The stator core of a small servo motor is 50 mm long and built from 100 of these sheets, so 2,000,000 are needed a year. It must stay tight at 100 °C in an aluminium frame bored 54 mm at room temperature, which can be heated to 180 °C for fitting, and it surrounds a 30 mm rotor whose field alternates at 267 Hz. Twelve teeth each take 42 turns of 0.53 mm wire, laid by a needle 1.4 mm thick that enters from the bore, and a moulded insulator at each end of the core must be centred on it although the moulding shrinks.

At 267 Hz solid iron would heat, so the sheet is 0.5 mm electrical steel with bonding varnish, from a progressive die.

The outside is 54.08 mm. Aluminium outgrows steel by about 0.04 mm at 100 °C, which leaves half of the 0.08 mm grip; at 180 °C the frame opens enough to slip on. The 31 mm bore leaves 0.5 mm round the rotor.

Teeth are 3.7 mm wide with parallel sides. Each slot then has about 59 mm² behind its mouth, and two coil sides of 42 wires fill 84 × 0.22 = 18.5 mm² of it, leaving room for insulation and the needle. The slot mouth is 2.2 mm for the same needle.

Three slots of 1 × 1.3 mm, pointing to the axis, take the insulator's pegs. A moulding that shrinks moves its pegs along them and stays centred. They lie behind teeth, where the back iron is deepest.

CAD program (FreeCAD, mm):

```python
"""Stator lamination."""

import math
import FreeCAD as App
import Part
from FreeCAD import Vector

SHEET = 0.5
FRAME_BORE, STATOR_BORE, TEETH = 54, 31, 12
SHRINK_FIT = 0.08  # the frame goes on at 180 C; at 100 C it still grips by 0.04, and holds over 100 N m
STATOR_D = FRAME_BORE + SHRINK_FIT
TOOTH_PITCH = 360 / TEETH
TOOTH_W, TOOTH_NECK_R, TIP_R, SLOT_MOUTH, SLOT_FLOOR_R, SLOT_FILLET = 3.7, 17.1, 16.1, 2.2, 24.6, 0.5
PEG_R = 25.6
PEG_SLOT_W = 1
PEG_SLOT_L = 1.3


def tan(degrees):
    return math.tan(math.radians(degrees))


def turned(x, y, degrees):
    a = math.radians(degrees)
    return x * math.cos(a) - y * math.sin(a), x * math.sin(a) + y * math.cos(a)


def circle_of(radius, count, first=0):
    return [turned(radius, 0, first + k * 360 / count) for k in range(count)]


SLOT_NECK = turned(TOOTH_NECK_R, -TOOTH_W / 2, TOOTH_PITCH / 2)
SLOT_HALF_W = SLOT_NECK[1] + (SLOT_FLOOR_R - SLOT_NECK[0]) * tan(TOOTH_PITCH / 2)
PEG_SPOTS = circle_of(PEG_R, 3)


def slot_corners():
    """One winding slot, lying along +x."""
    side = [(STATOR_BORE / 2 - 1, SLOT_MOUTH / 2), (TIP_R, SLOT_MOUTH / 2), SLOT_NECK, (SLOT_FLOOR_R, SLOT_HALF_W)]
    return [(x, -y) for x, y in side] + side[::-1]


def is_floor_corner(edge):
    c = edge.CenterOfMass
    return abs(c.x - SLOT_FLOOR_R) < 1e-4 and abs(abs(c.y) - SLOT_HALF_W) < 1e-4


ORIGIN, UP = Vector(0, 0, 0), Vector(0, 0, 1)

# The bore's seam lies in a slot mouth, so every tooth tip is one face
bore = Part.makeCylinder(STATOR_BORE / 2, SHEET).rotated(ORIGIN, UP, TOOTH_PITCH / 2)
lamination = Part.makeCylinder(STATOR_D / 2, SHEET).cut(bore)

points = [Vector(x, y, 0) for x, y in slot_corners()]
slot = Part.Face(Part.makePolygon(points + points[:1])).extrude(Vector(0, 0, SHEET))
slot = slot.makeFillet(SLOT_FILLET, [e for e in slot.Edges if is_floor_corner(e)])
slots = [slot.rotated(ORIGIN, UP, (k + 0.5) * TOOTH_PITCH) for k in range(TEETH)]

r = PEG_SLOT_W / 2
x0 = PEG_R - PEG_SLOT_L / 2 + r
x1 = PEG_R + PEG_SLOT_L / 2 - r
peg_wire = Part.Wire([
    Part.LineSegment(Vector(x0, -r, 0), Vector(x1, -r, 0)).toShape(),
    Part.Arc(Vector(x1, -r, 0), Vector(x1 + r, 0, 0), Vector(x1, r, 0)).toShape(),
    Part.LineSegment(Vector(x1, r, 0), Vector(x0, r, 0)).toShape(),
    Part.Arc(Vector(x0, r, 0), Vector(x0 - r, 0, 0), Vector(x0, -r, 0)).toShape(),
])
peg_slot = Part.Face(peg_wire).extrude(Vector(0, 0, SHEET))
peg_slots = [peg_slot.rotated(ORIGIN, UP, k * 360 / len(PEG_SPOTS)) for k in range(len(PEG_SPOTS))]

lamination = lamination.cut(slots + peg_slots)

result = lamination
Part.show(result)
```
